Each control surface of a drone has its servo behind a removable cover in the skin. The cover carries the servo, so both come out together. Datum: the cover's inner face, with x along the hinge from the servo arm's plane and y across it from the cover's mid-line.

- Opening: x = −35.4 to 12.4, y = ±18.9, corners 3. In it the inner face rests on a ledge round a window, x = −26.8 to 3.8, y = ±17.7. M2.5 screws at x = −31 and 8, y = 0.
- Servo: case 21 × 23.5 × 8, lying flat on the inner face from x = −25 to −4. Its 1 mm lugs are at mid-thickness, with M2 screws at x = −14, y = ±14.75.
- Output axis: 4 above the inner face, at y = 6. The arm is 2.3 thick and 4.6 wide, points outward and swings up to 31.5° from square to the cover: the aileron's 28° and its cover's slope of 3.5°.
- One piece serves both hands. Turned half round, it has the axis at y = −6.
- Stall: 0.5 N·m on a 12 mm arm, 42 N along y.
- Outdoors; 480 a year.

The cover is a small plate with two posts, and 480 a year is still few for a mould. I print it flat in PA12 powder.

The plate is 47 × 37 × 1.5 mm, 0.4 mm clear of its opening all round. Two 5.2 mm posts rise 3.5 mm to the underside of the servo's lugs. The case then rests on the plate while the screws pull on the posts. The M2 inserts are 4 mm long, so they reach through the post and 0.5 mm into the plate. Their pilot holes run on through it, with room for the screw's tip.

The posts reach y = ±17.35, 0.35 mm inside the ledge's window. Their inner sides, at y = ±12.15, are 0.4 mm from the servo's case. Printed parts stray by up to 0.3 mm. Posts of 5.6 mm would have only 0.15 mm at the window and 0.2 mm at the case, so they could jam in the window, and the servo between the posts. At 5.2 mm they still leave 1.1 mm of wall round the insert.

The arm leaves through a slot 4 mm wide, 0.85 mm clear on each side. At 31.5° the arm reaches about y = 12.1 at the outer face. The slot is 28 mm long and centred, so it gives the same room on the other side when the cover is turned for the other hand. Two 2.9 mm holes take the cover's screws.

The model, in build123d:

```python
"""Servo cover. Carries a surface servo on two posts; the arm comes out through the slot"""

from build123d import *

RIGHT, LEFT = SIDES = (1, -1)
CLEAR = {2: 2.2, 2.5: 2.9, 3: 3.4, 4: 4.5}  # clearance holes by thread
INSERT_LENGTH = {2: 4, 2.5: 4, 3: 4, 4: 6}
ARM_THICK = 2.3
SERVO_CASE = (21, 23.5, 8)
SERVO_LUGS = 29.5
COVER_X, COVER_WIDTH, COVER_THICK, COVER_SCREWS, SERVO_LUG_X, SERVO_LUG = (-35, 12), 37, 1.5, (-31, 8), -14, 1


def patch(x0, x1, y0, y1, corner=0, mode=Mode.ADD):
    """A rectangle between limits, in the open sketch."""
    with Locations(((x0 + x1) / 2, (y0 + y1) / 2)):
        if corner:
            RectangleRounded(abs(x1 - x0), abs(y1 - y0), corner, mode=mode)
        else:
            Rectangle(abs(x1 - x0), abs(y1 - y0), mode=mode)


def post(places, d, z0, z1, mode=Mode.ADD):
    """Cylinders along the z of each place, in the open part."""
    with Locations(*((p if isinstance(p, Location) else Pos(*p)) * Pos(0, 0, (z0 + z1) / 2) for p in places)):
        Cylinder(d / 2, abs(z1 - z0), mode=mode)


def bore(places, d, z0, z1):
    post(places, d, z0, z1, Mode.SUBTRACT)


def insert_holes(places, thread):
    """Seats for heat-set inserts whose faces lie at the places, with room below for the screw's tip."""
    bore(places, thread + 1, 3, -INSERT_LENGTH[thread])
    bore(places, thread + 0.4, 0, -INSERT_LENGTH[thread] - 3)


SERVO_SEAT = (SERVO_CASE[2] - SERVO_LUG) / 2

posts = [(SERVO_LUG_X, side * SERVO_LUGS / 2) for side in SIDES]
with BuildPart() as cover:
    with BuildSketch():
        patch(*COVER_X, -COVER_WIDTH / 2, COVER_WIDTH / 2, 3)
        SlotOverall(28, ARM_THICK + 1.7, rotation=90, mode=Mode.SUBTRACT)
        with Locations(*((x, 0) for x in COVER_SCREWS)):
            Circle(CLEAR[2.5] / 2, mode=Mode.SUBTRACT)
    extrude(amount=-COVER_THICK)
    post(posts, 5.2, 0, SERVO_SEAT)  # thin enough to clear the bay's window and the servo's case
    insert_holes([Pos(*at, SERVO_SEAT) for at in posts], 2)

result = cover.part
```
